- Holds a rover's emergency-stop plate off its rear posts; one stands at each post.
- Datum: the M5 screw's axis on the post's rear face. The post is 20 mm wide, with a slot down its middle.
- The plate's front face has to lie 17 mm behind the post. At the post the plate reaches 35 mm above and below the screw.
- People strike the stop button with 200 N. It sits 18 mm off the middle of a 104 mm post spacing, so the nearer spacer takes 135 N.
- Switches lower on the plate, 83 mm under the screw, are pushed by hand and try to tip it.
- Under a hood, with some damp.
- Two a year.

The gap has to be 17 mm, and the plate must not rock when someone pushes a switch far below the screw. So the spacer is a pad as tall as the plate's edge, 70 mm, and as wide as the post, 20 mm. Its foot then supports the plate 35 mm below the screw, where a round sleeve would let it tip.

135 N on the roughly 750 mm² that bear beside the post's slot is 0.2 MPa, so a plastic is ample, and PETG stands the damp. It is printed lying flat, with the layers stacked in the direction of the blow, which only presses them together. One 5.5 mm hole passes the screw. The corners are rounded to 4 mm. The piece is symmetrical and fits either post.

The part in OpenSCAD (millimetres):

```openscad
// Stop spacer.

$fn = 96;

CLEAR_5 = 5.5;  // clearance hole
BAR = 20;
STOP_PLATE = [70, 3];
STOP_SPACER = 17;
CORNER = 4;
eps = 0.01;


// A rounded rectangle, centred.
module oblong(size, radius) {
    offset(r = radius)
        square([size[0] - 2 * radius, size[1] - 2 * radius], center = true);
}


difference() {
    linear_extrude(height = STOP_SPACER)
        oblong([BAR, STOP_PLATE[0]], CORNER);
    translate([0, 0, -eps])
        cylinder(d = CLEAR_5, h = STOP_SPACER + 2 * eps);
}
```
